- Lower housing of a robot vacuum's suction dock. It encloses 220 V parts and carries the dust chamber.
- Datum: middle of the dock, on the floor; robot arrives from −y.
- Parked robot: rear at y −38, 80 high. Its port flap, 39 × 24 at z 31, lies recessed at y −61, in a pocket 53 wide. Seal: 3 mm foam.
- Two charging pins, 7 diameter, at x ±31.4, z 71.5.
- Chamber: ST2.9 screws at z 130, (±60, −48) and (±64, 46). Its skin, 236 × 152, starts at z 127.
- Motor can: 84 diameter at (0, 24), down to z 50; it exhausts into this housing.
- Dust pipe: 32 diameter, rising at (−78, −3) from a duct that is welded to the floor and leads there from the nozzle. A rubber plug closes the floor beneath the pipe: 26 diameter, with a flange 35 wide and a tab.
- Board: screws 64 × 46 apart round (66, 8). Supply: screws at (19, 26) and (−43, 26).
- C18 inlet at the rear: 27.5 × 20 opening, z 20.
- Front panel, glued in over the nozzle: 168 wide, z 43.4 to 118.5, 1.6 thick. Homing beacon: behind a 51 × 30 window at z 93, held by an ST2.2 screw at (0, −35), z 127. Status light: 3 mm LED at the front, z 123.6.
- Four glued feet, 1.5 high.
- 0.2 bar vacuum in the dust path. 100,000 a year.

Mains parts call for a flame-retardant plastic, and the many bosses and openings for a moulding: ABS V0 with 3.2 mm walls.

- **Bay:** the back wall stands at y −30, 8 mm behind the robot. Above z 119 a full band reaches forward over the robot and carries the chamber's front screws.
- **Nozzle:** it reaches y −59.1, about 2 mm from the port, so the foam is squeezed. Its 45.6 × 31 mm opening clears the flap by about 3 mm all round, and the flap can swing into it.
- **Vents:** 158 holes of 2 mm a side make 990 mm² in all, more than the 616 mm² of the dust pipe's 28 mm bore.
- **Posts:** the two rear ones rise from the floor, 17 mm thick and cored from below, so that they don't sink.
- **Floor:** a lip locates the dust pipe's foot, and a 26 mm hole beneath it, shut by the rubber plug, lets a blockage be cleared.

The outside tapers 2° toward the floor. One large slide forms bay and nozzle, two the vents and one the inlet.

The part in FreeCAD (millimetres):

```python
"""Dock base."""

import FreeCAD as App
import Part
from FreeCAD import Vector
from math import acos, atan2, cos, hypot, radians, sin, sqrt, tan

DRAFT = 0.6                      # on most moulded walls; the outside has BASE_TAPER, lips and some openings none
LEAN = tan(radians(DRAFT))
SIDES = (1, -1)                  # left, right
PILOT = {2.2: 1.7, 2.9: 2.3}     # cored holes for thread-forming screws ST2.2 and ST2.9
VENT_D, VENT_RISE = 2, 5.2
CONTACT_Z = 68
DOCK_Y, DOCK_A, DOCK_B, BASE_TAPER = 189, 118, 76, 2
DOCK_FRONT_R, DOCK_CORNER_R, DOCK_SIDE_R = 420, 48, 140
DOCK_LOW = 1.5
BAY_TOP = 119
SEAM = 127
DOCK_WALL = 3.2
BAY_Y, CHEEK_X, CHEEK_ANGLE = -30, 99, 25
PANEL_W = 168
PANEL_LOW = 43.4
PANEL_Y = BAY_Y + 1.2
BEACON_W, BEACON_H, BEACON_Z, LIGHT_Z = 51, 30, 93, 123.6
DOCK_VENT_Y, DOCK_VENT_STEP, DOCK_VENT_COLUMNS, DOCK_VENT_Z, DOCK_VENT_ROWS = -7, 2.5, 15, 23, 11
DOCK_FLOOR = DOCK_LOW + DOCK_WALL
LINER_Z = 130
NOZZLE_W, NOZZLE_H, NOZZLE_Z, NOZZLE_Y = 49, 34.4, 30.4, 129.9 - DOCK_Y   # its seal stands 3 clear of the bin's flap all round
RISER_AT = (-78, -3)
RISER_Y = BAY_Y + 6.7
CLEAN_OUT_D = 26
CLEAN_OUT_SEAT = DOCK_LOW + 1.2
LINER_POSTS = [(60, -48), (-60, -48), (64, 46), (-64, 46)]
DOCK_BOARD_AT = (66, 8)
DOCK_BOARD_Z = 12.5
DOCK_BOARD_HOLES = [(x, y) for x in (-32, 32) for y in (-23, 23)]
SUPPLY_AT, SUPPLY_LUG, INLET_Z = (-12, 26), 31, 20
PIN_X, PIN_Z, PIN_FRONT = 31.4, CONTACT_Z + 3.5, BAY_Y - 3


def poly(*points, r=0):
    """A polygon with its corners rounded by r, which is one radius or a list with one for each corner."""
    radii = r if isinstance(r, list) else [r] * len(points)
    points = [Vector(x, y, 0) for x, y in points]
    corners = []
    for k, corner in enumerate(points):
        back = (points[k - 1] - corner).normalize()
        ahead = (points[(k + 1) % len(points)] - corner).normalize()
        half = back.getAngle(ahead) / 2
        reach = radii[k] / tan(half)
        middle = corner + (back + ahead).normalize() * (radii[k] / sin(half) - radii[k])
        corners.append((corner + back * reach, middle, corner + ahead * reach))
    edges = []
    for k, (start, middle, end) in enumerate(corners):
        if radii[k]:
            edges.append(Part.Arc(start, middle, end).toShape())
        edges.append(Part.LineSegment(end, corners[(k + 1) % len(corners)][0]).toShape())
    return Part.Face(Part.Wire(edges))


def rect(x0, x1, y0, y1, r=0):
    return poly((x0, y0), (x1, y0), (x1, y1), (x0, y1), r=r)


def centred(w, h, r=0, x=0, y=0):
    return rect(x - w / 2, x + w / 2, y - h / 2, y + h / 2, r)


def stand(solid, axis):
    """Turn a solid drawn along Z to its axis."""
    if axis == "X":
        return solid.rotated(Vector(0, 0, 0), Vector(1, 1, 1), 120)
    if axis == "Y":
        return solid.rotated(Vector(0, 0, 0), Vector(1, 0, 0), 90)
    return solid


def prism(outline, a, b, axis="Z"):
    """The outline drawn from level a to level b. Along X it is in (y, z), along Y in (x, z)."""
    a, b = (-a, -b) if axis == "Y" else (a, b)
    return stand(outline.translated(Vector(0, 0, a)).extrude(Vector(0, 0, b - a)), axis)


def drafted(outline, a, b, draft=DRAFT, axis="Z"):
    """The outline at level a, drawn to level b and narrowing by the draft; outline(t) gives it inset by t."""
    inset = abs(b - a) * tan(radians(draft))
    a, b = (-a, -b) if axis == "Y" else (a, b)
    wires = [outline(t).OuterWire.translated(Vector(0, 0, z)) for t, z in ((0, a), (inset, b))]
    return stand(Part.makeLoft(wires, True, True), axis)


def post(u, v, d, a, b, draft=DRAFT, axis="Z"):
    """A round post of diameter d at level a, narrowing toward b."""
    start = {"X": Vector(a, u, v), "Y": Vector(u, a, v), "Z": Vector(u, v, a)}[axis]
    way = Vector(*[(1 if b > a else -1) * (axis == k) for k in "XYZ"])
    if not draft:
        return Part.makeCylinder(d / 2, abs(b - a), start, way)
    return Part.makeCone(d / 2, d / 2 - abs(b - a) * tan(radians(draft)), abs(b - a), start, way)


def rod(u, v, d, a, b, axis="Z"):
    return post(u, v, d, a, b, 0, axis)


def turned(*profile):
    """A profile of (r, z) revolved about z."""
    points = [Vector(r, 0, z) for r, z in profile]
    face = Part.Face(Part.makePolygon(points + points[:1]))
    return face.revolve(Vector(0, 0, 0), Vector(0, 0, 1), 360)


def boss(x, y, root, top, screw=2.9):
    return post(x, y, 2 * screw + 0.3 + 2 * LEAN * abs(top - root), root, top)


def pilot(x, y, mouth, end, screw=2.9):
    """A cored pilot hole with a lead-in."""
    r, way = PILOT[screw] / 2 + 0.04, 1 if end > mouth else -1
    hole = turned((0, mouth), (r + 0.3, mouth), (r, mouth + 0.4 * way), (r - abs(end - mouth) * LEAN, end), (0, end))
    return hole.translated(Vector(x, y, 0))


def staggered(u, step, columns, z, rows):
    return [(u + i * step, z + (k + i % 2 / 2) * VENT_RISE) for i in range(columns) for k in range(rows - i % 2)]


SUPPLY_BOLTS = [(SUPPLY_AT[0] + s * SUPPLY_LUG, SUPPLY_AT[1]) for s in SIDES]
DOCK_BOARD_POSTS = [(DOCK_BOARD_AT[0] + x, DOCK_BOARD_AT[1] + y) for x, y in DOCK_BOARD_HOLES]


def dock_corner():
    """The centre of the corner arcs, which touch the front's and the side's arcs."""
    front, side = Vector(0, DOCK_B - DOCK_FRONT_R, 0), Vector(DOCK_A - DOCK_SIDE_R, 0, 0)
    a, b = DOCK_FRONT_R - DOCK_CORNER_R, DOCK_SIDE_R - DOCK_CORNER_R
    d = hypot(side.x - front.x, side.y - front.y)
    angle = atan2(side.y - front.y, side.x - front.x) - acos((a * a + d * d - b * b) / (2 * a * d))
    return front, side, front + Vector(cos(angle), sin(angle), 0) * a


def dock_plan(inset=0):
    front, side, corner = dock_corner()
    u, v = [(corner - c).normalize() for c in (front, side)]
    p, m, q = [corner + w * (DOCK_CORNER_R - inset) for w in (u, (u + v).normalize(), v)]
    a, b = DOCK_A - inset, DOCK_B - inset
    # ends and middles of the arcs in turn
    ring = [(-p.x, p.y), (0, b), (p.x, p.y), (m.x, m.y), (q.x, q.y), (a, 0), (q.x, -q.y), (m.x, -m.y),
            (p.x, -p.y), (0, -b), (-p.x, -p.y), (-m.x, -m.y), (-q.x, -q.y), (-a, 0), (-q.x, q.y), (-m.x, m.y)]
    ring = [Vector(x, y, 0) for x, y in ring]
    arcs = [Part.Arc(ring[k], ring[k + 1], ring[(k + 2) % 16]).toShape() for k in range(0, 16, 2)]
    return Part.Face(Part.Wire(arcs))


def bay_plan(inset=0):
    x, y = CHEEK_X - inset * tan(radians(CHEEK_ANGLE / 2)), BAY_Y + inset
    half = [(x, y), (x + 30, y + 30 * tan(radians(CHEEK_ANGLE))), (x + 30, 100)]
    return poly(*half, *[(-u, v) for u, v in half[::-1]])


def base_body(inset=0):
    """The dock's lower housing as a solid: a full band at the top, cut back to a bay between two cheeks below it."""
    t = inset
    whole = drafted(lambda d: dock_plan(t + d), SEAM, DOCK_LOW + t, BASE_TAPER)
    bay = drafted(lambda d: bay_plan(t + d), SEAM, 0)
    roof = BAY_TOP + t * 0.8   # it rises toward the front by the draft
    band = poly((-100, roof + (100 + BAY_Y) * LEAN), (20, roof + (BAY_Y - 20) * LEAN), (20, SEAM + 1), (-100, SEAM + 1))
    return whole.common(bay.fuse(prism(band, -140, 140, "X"))).removeSplitter()


def dock_vents():
    side = lambda y: sqrt((DOCK_SIDE_R - 8) ** 2 - (abs(y) + 1) ** 2) + DOCK_A - DOCK_SIDE_R
    return [rod(y, z, VENT_D, s * side(y), s * (DOCK_A + 4), "X") for y, z in staggered(DOCK_VENT_Y, DOCK_VENT_STEP, DOCK_VENT_COLUMNS, DOCK_VENT_Z, DOCK_VENT_ROWS) for s in SIDES]


def riser_plan(inset=0):
    x, y = RISER_AT
    t = inset
    side = NOZZLE_W / 2 + 1.9 - t
    r = 5 - t
    return poly((x - 18 + t, RISER_Y + t), (side, RISER_Y + t), (side, 4 - t), (x + 26 - t / 2, 4 - t), (x + 18 - t / 2, y + 18 - t), (x - 18 + t, y + 18 - t),
                r=[r, 0, r, r, r, r])   # square corner at the duct's mouth, behind the nozzle


def inlet_opening():
    return prism(centred(27.5, 20, 2, 0, INLET_Z), 110, DOCK_B - 10, "Y")


def light_pocket():
    return Part.makeBox(6, 10.8, 2.4, Vector(-3, DOCK_WALL + 0.2 - DOCK_B, LIGHT_Z - 2.4))


def panel_outline(grow=0):
    """Notched for the nozzle."""
    panel = rect(-PANEL_W / 2 - grow, PANEL_W / 2 + grow, PANEL_LOW - grow, BAY_TOP - 0.5 + grow)
    return panel.cut(centred(NOZZLE_W + 2.4 - 2 * grow, NOZZLE_H + 2.4 - 2 * grow, 4, 0, NOZZLE_Z)).Faces[0]


def clean_out_flange(a, b, grow=0, reach=24):
    """A disc with a round-ended arm, from level a up to level b."""
    x, y = RISER_AT
    w = 10 + 2 * grow
    arm = Part.makeBox(reach, w, b - a, Vector(x, y - w / 2, a))
    return rod(x, y, CLEAN_OUT_D + 9 + 2 * grow, a, b).fuse([arm, rod(x + reach, y, w, a, b)]).removeSplitter()


root = DOCK_FLOOR - 1
part = base_body()
# the nozzle that reaches the bin's port
part = part.fuse(drafted(lambda t: centred(NOZZLE_W + 0.7 - 2 * t, NOZZLE_H + 0.7 - 2 * t, 4 - t, 0, NOZZLE_Z), BAY_Y + 2, NOZZLE_Y, DRAFT, "Y"))
part = part.cut([base_body(DOCK_WALL),
                 drafted(lambda t: centred(NOZZLE_W - 3.4 - 2 * t, NOZZLE_H - 3.4 - 2 * t, 2 - t, 0, NOZZLE_Z), NOZZLE_Y - 0.01, BAY_Y + 6, DRAFT, "Y")])
part = part.fuse(prism(dock_plan(1.4), SEAM, SEAM + 2.4).cut(prism(dock_plan(DOCK_WALL), SEAM, SEAM + 3))).removeSplitter()

# posts for the chamber (liner), bosses for board, supply and beacon, a lip for the dust pipe's duct (riser)
posts = [boss(x, y, BAY_TOP + 1, LINER_Z) for x, y in LINER_POSTS]
posts += [post(x, y, 17, root, LINER_Z - 9) for x, y in LINER_POSTS if y > 0]
posts += [boss(x, y, root, DOCK_BOARD_Z, 2.9) for x, y in (*DOCK_BOARD_POSTS, *SUPPLY_BOLTS)]
posts.append(boss(0, BAY_Y - 5, BAY_TOP + 1, SEAM, 2.2))
lip = prism(riser_plan(2.15), root, DOCK_FLOOR + 2).cut(prism(riser_plan(3.6), root, DOCK_FLOOR + 2))
part = part.fuse(posts + [lip]).removeSplitter()
part = part.cut([post(x, y, 12.6, DOCK_LOW - 1, LINER_Z - 11.4) for x, y in LINER_POSTS if y > 0]
                + [pilot(x, y, LINER_Z, LINER_Z - 9) for x, y in LINER_POSTS]
                + [pilot(x, y, DOCK_BOARD_Z, root) for x, y in (*DOCK_BOARD_POSTS, *SUPPLY_BOLTS)]
                + [pilot(0, BAY_Y - 5, SEAM, BAY_TOP + 1, 2.2)])
part = part.cut([rod(*RISER_AT, CLEAN_OUT_D, DOCK_LOW, DOCK_FLOOR + 1), clean_out_flange(DOCK_LOW - 1, CLEAN_OUT_SEAT, 0.3, 32)])   # clean-out hole under the dust pipe, and the seat of its plug

# recess for the panel, beacon opening, status light, mains inlet (IEC 60320 C18, snap-in)
part = part.cut([prism(panel_outline(0.2), BAY_Y - 3, PANEL_Y, "Y"),
                 prism(centred(BEACON_W - 10, BEACON_H - 10, 2, 0, BEACON_Z), BAY_Y, BAY_Y + 6, "Y"),
                 rod(0, LIGHT_Z, 3.1, -DOCK_B - 1, -DOCK_B + 4, "Y"), light_pocket(), inlet_opening()])
part = part.fuse([post(s * PIN_X, PIN_Z, 9.8, PANEL_Y + 0.5, PIN_FRONT + 1, DRAFT, "Y") for s in SIDES]).removeSplitter()   # collars for the contact pins
part = part.cut(dock_vents() + [rod(s * PIN_X, PIN_Z, 7.1, PIN_FRONT, BAY_Y + 6, "Y") for s in SIDES])

result = part.removeSplitter()
Part.show(result)
```
